This is the driven link of a folded-card delta robot: 60 a year, built by hand without dies, used indoors.

Datum: the shoulder axis at x = 0, with x along the arm, y along the axis toward the servo and z up from the middle of the arm's underside.

- Servo horn: turns with the arm, its face at y = 11. An adapter glued inside the arm reaches it through the side. The adapter's boss lies on a line 64° above the underside, from 5 to 16.5 mm from the axis, up to 8.9 mm wide. Its screw, 14.5 mm along that line, is driven from the side away from the servo.
- Hub: a flat top that starts 3 mm inboard of the axis and must steady the arm. It has a screw pilot 8.5 mm inboard at y = −1, for a 2.9 mm screw. Two more arms share it, 120° apart round a centre 29 mm inboard, where a screw eye with a 2.6 mm thread stands.
- Elbow: axis at x = 100. A hinge tongue 14 mm long and 24.3 mm wide lies inside, on the bottom.

The arm swings from 30° up to 70° down, with 0.5 N at the elbow and 0.18 N·m at servo stall.

A closed triangular tube resists twist between horn and elbow, and folds from one blank of 0.4 mm card without a die. Its floor is 26 mm wide, which leaves 24.4 mm flat between the folds for the elbow tongue. It is 27 mm high, with a bowed roof and a 6 mm glue flap over the seam wall.

Centred, the wall's foot would lie at y = 13 and cross the horn's face at 11. The root is set 3 mm aside, running out to zero at the elbow.

A notch in the wall clears the adapter's boss by 0.25 mm and so locates it. A 5 mm hole in the roof lets the driver reach the screw.

The floor runs on over an unscored crease into a tab on the hub. The tab's hole is a slot of 4.4 × 3.2 mm. Round a 2.9 mm screw that gives 1.5 mm of radial travel, so the crease can settle on the shaft's line before the screw is tightened.

CAD program (FreeCAD, mm):

```python
"""Upper arm."""

import math

import FreeCAD as App
import Part
from FreeCAD import Vector

SHOULDER_R = 29
ARM_L = 100
DROOP = 36  # upper arms below level
CARD = 0.4  # 300 g/m2
CREASE_R = 0.4  # inside radius of a fixed fold
GLUE = 0.04
HINGE_GAP = 1.2  # from a working crease to the link on each side of it
FLEX_L = HINGE_GAP * math.pi / 2  # the length of card that bends in a working crease
LEAF_CUT = 2  # lead-in on the corners of tongues and glue flaps
ARM_W, ARM_H = 26, 27
ARM_ASIDE = 3
ARM_LEAN = 8  # ridge toward the servo
ARM_BELLY, ARM_BOW = 4.5, 40  # the roof bows outward
ARM_SLANTS = (2, 19)  # ridge short of the shoulder and of the elbow
ARM_LAP = 6
ARM_MOUTHS = (HINGE_GAP, 2.5)  # walls short of the shoulder and of the elbow, at the floor
DRIVER_D = 5  # the driver's way to the link screw, taped over afterwards
TAB_WAIST, TAB_PLAY, TAB_TIP = 8, 0.6, 2  # half width where the three tabs meet; room to shift; its tip from the eye
ROOT_SCREW = (20.5, -1)
ROOT_HOLE_D = 3.2
ROOT_SLOT_L = 4.4  # the tab shifts until its crease lies on the servo's axis, and is then screwed down
FORK = (5, 10)  # from the shaft; beyond it the horn's tip lies bare, flush with the end of the boss
FORK_WALL = 1.6
FORK_PLAY = 0.3  # on each side of the horn, for a print that strays by 0.25; it is filled with epoxy last
NOTCH_PLAY = 0.25  # round the boss in the wall
HORN_ROOT_W = 5.6
HORN_TIP_D = 4
HORN_R = 14.5
HORN_ANGLE = 64  # above the arm's floor
X = Vector(1, 0, 0)
LINK = App.Rotation(Vector(0, 1, 0), -HORN_ANGLE).multVec(X) * HORN_R  # the link screw, in the arm's frame
CARD_R = CREASE_R + CARD / 2


class Facet:
    def __init__(self, corners, parent=None, bow=0, working=False):
        self.corners, self.parent, self.bow, self.working = corners, parent, bow, working


class Fold:
    def __init__(self, child, near, far, onward, toward, radius, angle):
        self.child, self.near, self.far = child, near, far  # near, far: its edges on parent and child
        self.onward, self.toward, self.radius, self.angle = onward, toward, radius, angle


def turned(point, angle):
    return App.Rotation(Vector(0, 0, 1), angle).multVec(point)


def polygon(corners):
    return Part.Face(Part.makePolygon([*corners, corners[0]]))


def normal(corners):
    return (corners[1] - corners[0]).cross(corners[2] - corners[1]).normalize()


def inward(corners, at, along):
    """The way from the line through at into the facet."""
    way = sum(corners, Vector()) / len(corners) - at
    return (way - along * way.dot(along)).normalize()


def set_back(corners, at, way):
    """What is left of a facet beyond the line through at."""
    left = []
    for p, q in zip(corners, corners[1:] + corners[:1]):
        u, v = (p - at).dot(way), (q - at).dot(way)
        if u > -1e-6:
            left.append(p)
        if u * v < 0 and min(abs(u), abs(v)) > 1e-6:
            left.append(p + (q - p) * (u / (u - v)))
    return left


def creased(blank):
    """The flat panels that the folds leave of the facets, and the folds between them."""
    panels, lines, folds = [facet.corners for facet in blank], [], []
    for child, facet in enumerate(blank[1:], 1):
        corners, parent = facet.corners, facet.parent
        at, along = corners[0], (corners[1] - corners[0]).normalize()
        back, on = inward(blank[parent].corners, at, along), inward(corners, at, along)
        angle = math.degrees((-back).getAngle(on))
        radius = FLEX_L / math.radians(angle) if facet.working else facet.bow or CARD_R
        tangent = radius * math.tan(math.radians(angle / 2))
        sides = [(parent, at + back * tangent, back), (child, at + on * tangent, on)]
        for k, line, way in sides:
            panels[k] = set_back(panels[k], line, way)
        lines.append((sides, along, radius, angle))
    for sides, along, radius, angle in lines:
        (_, _, back), (child, _, on) = sides
        spans = [sorted((p - line).dot(along) for p in panels[k] if abs((p - line).dot(way)) < 1e-5) for k, line, way in sides]
        if not blank[child].bow:  # a crease ends square, which relieves the corner
            spans = 2 * [(max(span[0] for span in spans), min(span[-1] for span in spans))]
        near, far = ([line + along * span[0], line + along * span[-1]] for (_, line, _), span in zip(sides, spans))
        folds.append(Fold(child, near, far, -back, (on - back * on.dot(back)).normalize(), radius, angle))
    return panels, folds


def fold(blank):
    """The open part: an extruded panel for each facet, a revolved bend for each fold."""
    panels, folds = creased(blank)
    solids = []
    for corners in panels:
        through = normal(corners) * CARD
        solids.append(polygon([p - through / 2 for p in corners]).extrude(through))
    for f in folds:
        bowed, along = blank[f.child].bow, (f.near[1] - f.near[0]).normalize()
        start, end, half = f.near[0] - along * bowed, f.near[1] + along * bowed, f.toward * (CARD / 2)
        edge = polygon([start - half, end - half, end + half, start + half])
        bend = edge.revolve(start + f.toward * f.radius, f.onward.cross(f.toward), f.angle)
        if bowed:  # a bow is trimmed in line with its panels
            for near, far in zip(f.near, f.far):
                way = inward(f.near, near, (far - near).normalize())
                bend = bend.common(Part.makeCylinder(ARM_L, 2 * ARM_L, near, way))
        solids.append(bend)
    return solids[0].multiFuse(solids[1:]).removeSplitter()


def leaf(a, b, way, length, taper=LEAF_CUT):
    """A glue leaf on the edge a to b, which narrows toward its end."""
    cut = (b - a).normalize() * taper
    return [a, b, b - cut + way * length, a + cut + way * length]


def meet(corner, first, second, out_first, out_second):
    """Where a corner of a section goes when its two faces, running off along first and second, move outward."""
    return corner - (second * out_first + first * out_second) / first.cross(second).Length


class Beam:
    """A triangular beam along x: a floor, a seam wall on +y, and on -y a roof whose flap laps over the seam wall."""

    def __init__(self, length, width, height, mouths, slants, lap, lean, aside, belly, bow):
        self.length, self.height, self.mouths, self.slants, self.lap, self.aside, self.bow = length, height, mouths, slants, lap, aside, bow
        self.wall_foot, self.roof_foot = Vector(0, width / 2, 0), Vector(0, -width / 2, 0)
        self.apex = Vector(0, lean, height)
        self.belly = (self.apex + self.roof_foot) / 2 + X.cross(self.apex - self.roof_foot).normalize() * belly
        self.down_wall, self.down_roof = (self.wall_foot - self.apex).normalize(), (self.belly - self.apex).normalize()
        self.ridge = meet(self.apex, self.down_wall, self.down_roof, CARD + GLUE, 0)

    def at(self, point, x):
        return Vector(x, point.y - self.aside * (1 - x / self.length), point.z)

    def on_wall(self, x, z):
        return self.at(self.wall_foot + (self.apex - self.wall_foot) * (z / self.height), x)

    def edge(self, point):
        """The line along the beam through a point of its section, as far as the slanted ends allow."""
        first, last = (mouth + (slant - mouth) * point.z / self.height for mouth, slant in zip(self.mouths, self.slants))
        return [self.at(point, first), self.at(point, self.length - last)]

    def strip(self, a, b):
        return self.edge(a) + self.edge(b)[::-1]

    def blank(self):
        wall_top, end = self.apex + self.down_wall * (2 * CREASE_R), self.length - HINGE_GAP
        floor = [self.at(self.wall_foot, 0), self.at(self.wall_foot, end), self.at(self.roof_foot, end), self.at(self.roof_foot, 0)]
        return [
            Facet(floor),
            Facet(self.strip(self.wall_foot, wall_top), 0),
            Facet(self.strip(self.roof_foot, self.belly), 0),
            Facet(self.strip(self.belly, self.ridge), 2, self.bow),
            Facet(leaf(*self.edge(self.ridge), self.down_wall, self.lap), 3),
        ]


ARM = Beam(ARM_L, ARM_W, ARM_H, ARM_MOUTHS, ARM_SLANTS, ARM_LAP, ARM_LEAN, ARM_ASIDE, ARM_BELLY, ARM_BOW)
TAB_NEAR, TAB_FAR = (side * ARM_W / 2 - ARM_ASIDE for side in (-1, 1))


def upper_arm_blank():
    """The beam, whose floor runs on over the shoulder crease into the root tab."""
    waist, tip = TAB_WAIST / math.tan(math.radians(60)) + TAB_PLAY, (TAB_TIP - TAB_PLAY) * math.tan(math.radians(60))
    tab = [(SHOULDER_R, TAB_NEAR), (SHOULDER_R, TAB_FAR), (waist, TAB_WAIST), (TAB_TIP, tip), (TAB_TIP, -tip), (waist, -TAB_WAIST)]
    return [*ARM.blank(), Facet([ARM_TO_HUB.multVec(Vector(x, y, 0)) for x, y in tab], 0, working=True)]


def horn_edge(r):
    """Half the width of the horn's arm, so far from the shaft."""
    return (HORN_ROOT_W + (HORN_TIP_D - HORN_ROOT_W) * r / HORN_R) / 2


def horn_boss(play=0):
    """The outline of the pad's boss, as x and z of the arm: as wide as the fork, then narrowing to the horn's tip."""
    (first, last), cheek, tip = FORK, FORK_PLAY + FORK_WALL + play, HORN_TIP_D / 2 + play
    flat = tip * math.tan(math.pi / 8)
    half = [(first - play, horn_edge(first) + cheek), (last, horn_edge(last) + cheek), (HORN_R + flat, tip), (HORN_R + tip, flat)]
    return [turned(Vector(r, side * across, 0), HORN_ANGLE) for side in (1, -1) for r, across in half[::side]]


def wall_notch():
    return [ARM.on_wall(corner.x, corner.y) for corner in horn_boss(NOTCH_PLAY)]


def slot(length, width):
    """The face of a slot along x, centred on the origin."""
    r, s = width / 2, (length - width) / 2
    return Part.Face(Part.Wire([
        Part.LineSegment(Vector(-s, -r, 0), Vector(s, -r, 0)).toShape(),
        Part.Arc(Vector(s, -r, 0), Vector(s + r, 0, 0), Vector(s, r, 0)).toShape(),
        Part.LineSegment(Vector(s, r, 0), Vector(-s, r, 0)).toShape(),
        Part.Arc(Vector(-s, r, 0), Vector(-s - r, 0, 0), Vector(-s, -r, 0)).toShape(),
    ]))


AT_ARM = App.Placement(Vector(SHOULDER_R, 0, 0), App.Rotation(Vector(0, 1, 0), DROOP))
ARM_TO_HUB = AT_ARM.inverse()

arm = fold(upper_arm_blank())

# locates the horn pad
notch = wall_notch()
out = normal(notch) * CARD
arm = arm.cut(polygon([p - out for p in notch]).extrude(out * 2))

# the driver's way through the roof
arm = arm.cut(Part.makeCylinder(DRIVER_D / 2, ARM_W, Vector(LINK.x, 0, LINK.z), Vector(0, -1, 0)))

at_screw = ARM_TO_HUB * App.Placement(Vector(*ROOT_SCREW, -CARD), App.Rotation())
root_slot = slot(ROOT_SLOT_L, ROOT_HOLE_D).extrude(Vector(0, 0, 2 * CARD))
arm = arm.cut(root_slot.transformed(at_screw.toMatrix()))

result = arm.removeSplitter()
Part.show(result)
```
